A sewer camera turns endlessly about a fixed spindle: its motor's pinion walks round this gear. A blow on the camera must not break the motor's gearbox.

Datum: the front face of the spindle's collar; z forward.
- The spindle is 19.96 mm thick in front of the collar, whose face reaches out to 30 mm diameter.
- The pinion has 16 teeth of module 0.5 at 20 mm centres, from z = 2 to 5.
- A wave spring, 21 x 27 mm, gives 80 N at 2 mm height. It backs against a fixed ring, 27 mm in diameter, at z = 4.
- The gear must hold 0.2 N m and let go at about 0.4 N m.
- The housing leaves 36 mm in diameter.
- Inside a dry, gas-filled camera; 150 a year.

A gear that is loose on the spindle and held by friction alone protects the gearbox. The spring presses its back against the collar, and both rubbing faces count. At a friction of 0.2 the slip torque is 80 x 0.2 x (14 + 12) = 416 N mm, with the land at a mean radius of 14 mm and the spring at 12.

That friction needs grease. Dry, brass on steel has about 0.35 to 0.5, and the gear would let go only at 728 to 1040 N mm, too late for the gearbox. A thin film of grease on the land and on both sides of the spring brings it to 0.1 to 0.2, which makes 208 to 416 N mm. At the low end the gear barely holds its 0.2 N m, and lets go at half of the 0.4 N m asked. Measure the slip torque before the camera is closed. If it is well under 0.4 N m, the spring must be stronger in proportion, and the grease stay the same: a friction of 0.1 takes 160 N at 2 mm height, which makes 160 x 0.1 x (14 + 12) = 416 N mm.

To keep the first radius certain, only a land from 26 to 30 mm diameter touches the collar; the rest is relieved by 0.2 mm.

Centres of 20 mm with a 16-tooth pinion ask for 64 teeth, which makes 33 mm over the tips, inside the 36 available. The spring lies in a 27.6 mm recess within the tooth ring, so the clutch adds almost no length.

Brass runs on a stainless collar without galling. Land, rim and bore are turned in one chucking, and the teeth are hobbed on that bore.

CAD program (build123d, mm):

```python
"""Rotate gear. Loose on the spindle: a wave spring in its recess presses its land on the collar.

The collar's front face, the brief's datum, lies at z = 39.5 here.
"""

import math
from build123d import *

UP = (0, 0, 1)
SIDES = (1, -1)
HANGING = (Align.CENTER, Align.CENTER, Align.MAX)
SPINDLE_COLLAR_Z = (38, 39.5)
SPIDER_Z = (45, 47)
ROTATE_LAND, ROTATE_JOURNAL_D, ROTATE_SPRING, LAND_RELIEF = (26, 30), 20, (21, 27, 0.4, 2), 0.2  # the spring's bore, outside, sheet and fitted height
FINE_M = 0.5
FINE_TEETH = 64
FINE_FACE = 3
FINE_BACKLASH = 0.05
MICRO_GEAR_GAP = 2.5


def at(point, way):
    """A place whose z points along way."""
    return Location(Plane(point, z_dir=way))


def polar(r, angle, *rest):
    return (r * math.cos(math.radians(angle)), r * math.sin(math.radians(angle)), *rest)


def drill(points, way, d, depth):
    """Holes into a face that looks along way."""
    with Locations(*[at(p, way) for p in points]):
        Cylinder(d / 2, depth, align=HANGING, mode=Mode.SUBTRACT)


def turn(*profile, mode=Mode.ADD):
    """Revolves (diameter, z) corners about z. A third number chamfers that corner, or rounds it if negative."""
    with BuildSketch(Plane.XZ) as section:
        with BuildLine():
            Polyline(*[(p[0] / 2, p[1]) for p in profile], close=True)
        make_face()
        for d, z, size in (p for p in profile if len(p) == 3):
            corner = section.vertices().sort_by_distance((d / 2, z, 0))[0]
            chamfer(corner, size) if size > 0 else fillet(corner, -size)
    revolve(section.sketch, Axis.Z, mode=mode)


def flank(module, teeth, backlash):
    """(radius, half the tooth's angle) at the root, and at the start, middle and tip of a 20 degree involute."""
    r, pressure = module * teeth / 2, math.radians(20)
    base, root, tip = r * math.cos(pressure), r - 1.25 * module, r + module
    start = max(base, root + 0.1 * module)

    def half(radius):
        roll = math.acos(base / max(radius, base))
        return math.degrees((math.pi * module / 2 - backlash) / (2 * r) + math.tan(pressure) - pressure - math.tan(roll) + roll)

    return [(radius, half(radius)) for radius in (root, start, r, tip)]


def gear_outline(module, teeth, backlash, z=0.0):
    """Involute teeth, the first one along +x."""
    (root, foot), *curve = flank(module, teeth, backlash)
    step, (tip, land) = 360 / teeth, curve[-1]
    edges = []
    for a in (k * step for k in range(teeth)):
        for s in SIDES:
            points = [polar(r, a + s * half) for r, half in curve]
            edges += [Edge.make_line(polar(root, a + s * foot), points[0]), Edge.make_three_point_arc(*points)]
        edges += [Edge.make_line(polar(tip, a - land), polar(tip, a + land)), Edge.make_line(polar(root, a + foot), polar(root, a + step - foot))]
    return Pos(0, 0, z) * Face(Wire(edges))


ROTATE_GEAR_Z = SPIDER_Z[1] - MICRO_GEAR_GAP - FINE_FACE

(inner, outer), back, recess = ROTATE_LAND, SPINDLE_COLLAR_Z[1], ROTATE_SPRING[1] + 0.6
with BuildPart() as gear:
    extrude(gear_outline(FINE_M, FINE_TEETH, FINE_BACKLASH, ROTATE_GEAR_Z), amount=FINE_FACE, dir=UP)
    drill([(0, 0, ROTATE_GEAR_Z + FINE_FACE)], UP, recess, FINE_FACE)
    turn((ROTATE_JOURNAL_D, back + LAND_RELIEF), (inner, back + LAND_RELIEF), (inner, back), (outer, back), (outer, ROTATE_GEAR_Z), (ROTATE_JOURNAL_D, ROTATE_GEAR_Z))

result = gear.part
```
